Backlash in this gear box depends on how far the pinion's bearing cartridge goes into the housing: 1 mm further takes up 0.037 mm. This part fills the gap under the cartridge's flange and fixes that distance, nominally 1.5 mm. Fitters should be able to correct about 0.04 mm either way. All sizes are from the pinion's axis. The cartridge's body is 50 mm across, its flange 81 mm, and the housing's counterbore 83 mm; the housing's face is skew, so the counterbore is under 1 mm deep at one side and 11 at the other. Six M6 screws pass through on a 69 mm circle, the first at 0°. In service the screws come out, but the cartridge can be drawn back only 7 mm, because the gears must stay in mesh. The joint is clamped metal to metal and sees grease and some coolant. Two per box make 800 a year, plus spares.

A full ring could not come off while the cartridge's body stands in it, so the part is half a ring. With the screws out and 7 mm of room, each half is turned to the counterbore's shallow side, lifted and drawn out sideways. Each stops 0.5 mm short of the centre line, so the pair cannot overlap and tilt the flange.

Its thickness is the function, and rolled DC01 sheet brings that with it. The nominal half is 1.5 mm; the same outline in other gauges, from 0.3 to 2.66 mm, moves the backlash by about 1.2 × 0.037 = 0.044 mm either way. Laser cutting needs no tool, and only the burr has to come off.

The outside is 81 mm, like the flange, so the full face is supported. The inside is 51 mm and clears the body by 0.5 mm. Three closed 6.6 mm holes take the screws and keep the half in place.

The model, in CadQuery:

```python
"""Case shim. Half a ring. With the six screws out and the cartridge drawn back 7, both halves come out sideways; the gears stay in mesh."""

import math
import cadquery as cq

CLEAR = {4: 4.5, 5: 5.5, 6: 6.6}
CASE_D = 50
SHIM_T = 1.5  # sets the backlash from outside; stocked in the sheet gauges from 0.3 to 2.66
FOOT_D = 81
CASE_PCD, CASE_SCREWS = 69, 6  # the circle of the M6 screws, and their number for both halves


def bolt_circle(pcd, count, start=0):
    return [(pcd / 2 * math.cos(a), pcd / 2 * math.sin(a)) for a in (math.radians(start + 360 * k / count) for k in range(count))]


CASE_HOLES = bolt_circle(CASE_PCD, CASE_SCREWS)
SHIM_BORE, SHIM_SPLIT = CASE_D + 1, 1
SHIM_HOLES = [(x, y) for x, y in CASE_HOLES if x > 0]

shim = (
    cq.Workplane("XY")
    .circle(FOOT_D / 2)
    .circle(SHIM_BORE / 2)
    .pushPoints(SHIM_HOLES)
    .circle(CLEAR[6] / 2)
    .extrude(SHIM_T)
)
other_half = (
    cq.Workplane("XY")
    .box(FOOT_D, FOOT_D + 1, SHIM_T, centered=(False, True, False))
    .translate((SHIM_SPLIT / 2 - FOOT_D, 0, 0))
)
shim = shim.cut(other_half)

result = shim
```
